- Holds a patient's thigh down in its padded trough while a machine bends the knee.
- Datum: the knee axis for lengths, the plane of the frame's tubes for heights.
- Trough: inner walls 176 mm apart, top edges 22 mm up, running from 34 to 200 mm from the knee. Its cushion's top is 40.5 mm below the datum.
- The ends must be held at the trough's middle, 117 mm from the knee. The top must lie close above the knee, 30 to 40 mm from it.
- Thigh: up to 150 mm wide and 150 mm high.
- A 50 mm wide tab with hook-and-loop tape rises from the far wall to close over the cuff.
- Pull: up to 214 N, from 25 N m at the knee.
- Must open fully and suit any girth. Skin contact, wiped daily. 300 a year.

The ends and the top are some 80 mm apart along the leg, so the cuff leans 35 degrees toward the knee. Its ends are cut at a slant to sit level inside the trough, which makes one long edge of the flat piece much longer than the other.

It is an arch of 83 mm inside radius with a short flat on top, 172 mm wide inside and 122 mm above the tubes. With 2 mm leather it just fits between the trough's walls, and its ends reach 17 mm below their edges.

Only the near end is sewn. The far end tucks inside the wall, and the tab closes over it at whatever girth the thigh has.

The band is 94 mm wide to spread the pull. Its sides lean 35 degrees, so each takes up to 107 / cos 35 = 131 N. That is 0.7 MPa on 94 x 2 mm, and 1.3 MPa on the far side, where the tab holds only 50 mm of the width; leather bears both easily. It is cut flat from sheet and shaped over a form.

CAD program (CadQuery, mm):

```python
"""Thigh cuff.

The origin is the middle of the top's inside, 35 mm from the knee and 122 mm above the tubes.
x runs across the leg, y toward the knee and z out of the top; on the machine z leans 35 degrees toward the knee.
"""

from math import cos, radians, sin
import cadquery as cq

LEATHER = 2
PAD_T = 4
THIGH_CRADLE = dict(half=92, edge=22)
CUFF_W, CUFF_CROWN, CUFF_LAP = 94, 3, 17
THIGH_CUFF = dict(u=35, high=122, tilt=35)  # crown: from the knee, over the tubes, lean


def cuff_radius(cradle):
    return cradle["half"] - PAD_T - LEATHER - CUFF_CROWN


def arch(cradle, cuff, t, y0, y1, low):
    """A band over the limb from y0 to y1, whose ends are cut level at low over the tubes."""
    r = cuff_radius(cradle)
    inside, outside = CUFF_CROWN + r, CUFF_CROWN + r + t
    tilt = radians(cuff["tilt"])
    ends = [-(cuff["high"] - low - y * sin(tilt)) / cos(tilt) for y in (y0, y1)]
    bottom = min(ends) - 10

    band = (
        cq.Workplane("XZ")
        .moveTo(-outside, bottom)
        .lineTo(-outside, -r)
        .tangentArcPoint((-CUFF_CROWN, t), relative=False)
        .lineTo(CUFF_CROWN, t)
        .tangentArcPoint((outside, -r), relative=False)
        .lineTo(outside, bottom)
        .lineTo(inside, bottom)
        .lineTo(inside, -r)
        .tangentArcPoint((CUFF_CROWN, 0), relative=False)
        .lineTo(-CUFF_CROWN, 0)
        .tangentArcPoint((-inside, -r), relative=False)
        .lineTo(-inside, bottom)
        .close()
        .extrude(y1 - y0, both=True)
    )
    side = (
        cq.Workplane("YZ")
        .polyline([(y0, ends[0]), (y1, ends[1]), (y1, 10), (y0, 10)])
        .close()
        .extrude(outside + 10, both=True)
    )
    return band.intersect(side)


result = arch(THIGH_CRADLE, THIGH_CUFF, LEATHER, -CUFF_W / 2, CUFF_W / 2, THIGH_CRADLE["edge"] - CUFF_LAP)
```
